Distances are measured outwards from the stem's surface.
- Shows from across a room which way a flow probe faces in its pipe, and lets a hand turn the probe.
- Stem: 18 mm tube with a round dimple, 5 mm across and 1.5 mm deep, on its downstream side.
- Collar round the stem: a radial M8 x 1 hole runs through its wall from 0 to 11 mm. The collar has no other hold on the stem, in height or in turning.
- Load: 50 N by hand at the free end, across the pointer.
- Fitted once with a spanner; it must not work loose.
- 3,000 a year.

Three jobs fall to one rod: pointing, locking the collar, and serving as a handle. Cold-drawn 304 bar of 8 mm already has the thread's outside diameter, so only its ends need work.

A dog point of 4.9 mm fills the dimple to its 1.5 mm depth. Seated there, it fixes the collar in height and angle by shape, and the pointer faces downstream. The rod can also be tightened on the bare stem, facing any way, but it then stands 1.5 mm further out. So before the thread locker sets, the fitter checks that 2 mm of thread shows outside the collar, not 3.5 mm.

The rod reaches 90 mm out. A 50 N push then bends it over 79 mm at the collar's face, where the thread's core is 6.8 mm: about 130 MPa, below the 205 MPa at which even annealed 304 yields. The thread runs out to 13 mm, 2 mm past the hole's outer end. Two flats over the last 28 mm take a 7 mm spanner, and thread locker holds the rod.

The model, in FreeCAD:

```python
"""Pointer."""

import FreeCAD as App
import Part
from FreeCAD import Vector

POINTER_D = 8
POINTER_L = 90
POINTER_FLATS = 7
POINTER_FLAT_L = 28
DIMPLE_D, DIMPLE_DEPTH = 5, 1.5
POINTER_OUT = [(DIMPLE_D - 0.1, -DIMPLE_DEPTH), (DIMPLE_D - 0.1, 0.2), (POINTER_D, 1.5), (POINTER_D, POINTER_L - 0.5), (POINTER_D - 1, POINTER_L)]


def turned(*steps):
    """Revolves (diameter, z) steps about z."""
    points = [Vector(0, 0, steps[0][1])]
    points += [Vector(d / 2, 0, z) for d, z in steps]
    points += [Vector(0, 0, steps[-1][1]), points[0]]
    profile = Part.Face(Part.makePolygon(points))
    return profile.revolve(Vector(0, 0, 0), Vector(0, 0, 1), 360)


def two_flats(body, across, z0, z1):
    for y in (-across / 2 - 10, across / 2):
        body = body.cut(Part.makeBox(20, 10, z1 - z0, Vector(-10, y, z0)))
    return body


# its dog point seats in the dimple on the stem's downstream side
pointer = turned(*POINTER_OUT)
pointer = two_flats(pointer, POINTER_FLATS, POINTER_L - POINTER_FLAT_L, POINTER_L)

result = pointer
Part.show(result)
```
